Close the open end of a splash cover on a robot's brush beam, and carry the cable connector there.

The cover is a channel against the beam's front face, 42.0 mm deep and 58.5 mm high inside, with 2 mm inner bend radii; its floor inside is level with the beam's underside. The cap's outer face should be flush with the cover's end. The connector is an elbow with an M16 thread, 8 mm long, and a nut 20 mm across flats; it sits 21 mm from the beam and 30 mm above its underside. The beam's front wall is 4 mm aluminium, may be tapped, and is free for at least 25 mm beyond the cover's end.

Someone will tug the cable: take 50 N straight outward. Wet, outdoors. The screws must stay reachable with the cover in place. Annual need is 240.

An angle does both jobs: one leg closes the channel, and the other lies on the beam outside the cover, where a driver reaches its screws. I fold it once from 1.52 mm 5052-H32, which bends without cracking and leaves the M16 thread plenty of length for its nut.

The closing leg is 41.7 by 58.2 mm, 0.3 mm clear at the front and the foot, with its outer corners rounded to pass the cover's bends. A 16.4 mm hole takes the connector. The fixing leg runs 20 mm beyond the cover's end and has two 4.5 mm holes, 34 mm apart, for M4 screws into the beam.

A 50 N tug acts 21 mm from the beam, so the leg bends with 1,050 N mm. Across the screw holes that is 1,050 / 18.9 = 56 MPa, well below the sheet's yield.

The part in CadQuery (millimetres):

```python
"""End cap, drawn where it sits on the robot, with Z up: the beam's front face is at x = 356, its underside at z = 53, and the cover ends at y = 485."""

import cadquery as cq

GAUGE_16 = 1.52
BEND_R = {GAUGE_16: 2}
CLEAR = {4: 4.5}
BEAM_X = 326
BEAM_W = 30
BEAM_Z = 83
BEAM_H = 60
BEAM_FACE, BEAM_TOP, BEAM_FOOT = BEAM_X + BEAM_W, BEAM_Z + BEAM_H / 2, BEAM_Z - BEAM_H / 2
COVER_X = 399.5
COVER_END = 485
COVER_MID = 377
END_CAP_SCREWS = [(497, 66), (497, 100)]

t, face = GAUGE_16, COVER_END - GAUGE_16
x1 = COVER_X - GAUGE_16 - 0.3
foot, top = BEAM_FOOT + 0.3, BEAM_TOP - GAUGE_16

cap = (
    cq.Workplane("XY", origin=(0, 0, foot))
    .polyline([
        (BEAM_FACE, COVER_END + 20),
        (BEAM_FACE, face),
        (x1, face),
        (x1, COVER_END),
        (BEAM_FACE + t, COVER_END),
        (BEAM_FACE + t, COVER_END + 20),
    ])
    .close()
    .extrude(top - foot)
)

# The bend, outside and inside
cap = cap.edges("|Z").edges("<X").edges("<Y").fillet(BEND_R[t] + t)
cap = cap.edges(
    cq.selectors.NearestToPointSelector((BEAM_FACE + t, COVER_END, (foot + top) / 2))
).fillet(BEND_R[t])

# The corners that fit inside the cover
cap = cap.edges("|Y").edges(">X").fillet(2.5)

cap = (
    cap
    .copyWorkplane(cq.Workplane("XZ", origin=(COVER_MID, face, BEAM_Z)))
    .hole(16.4, t)
    .copyWorkplane(cq.Workplane("YZ", origin=(BEAM_FACE + t, 0, 0)))
    .pushPoints(END_CAP_SCREWS)
    .hole(CLEAR[4], t)
)

result = cap
```
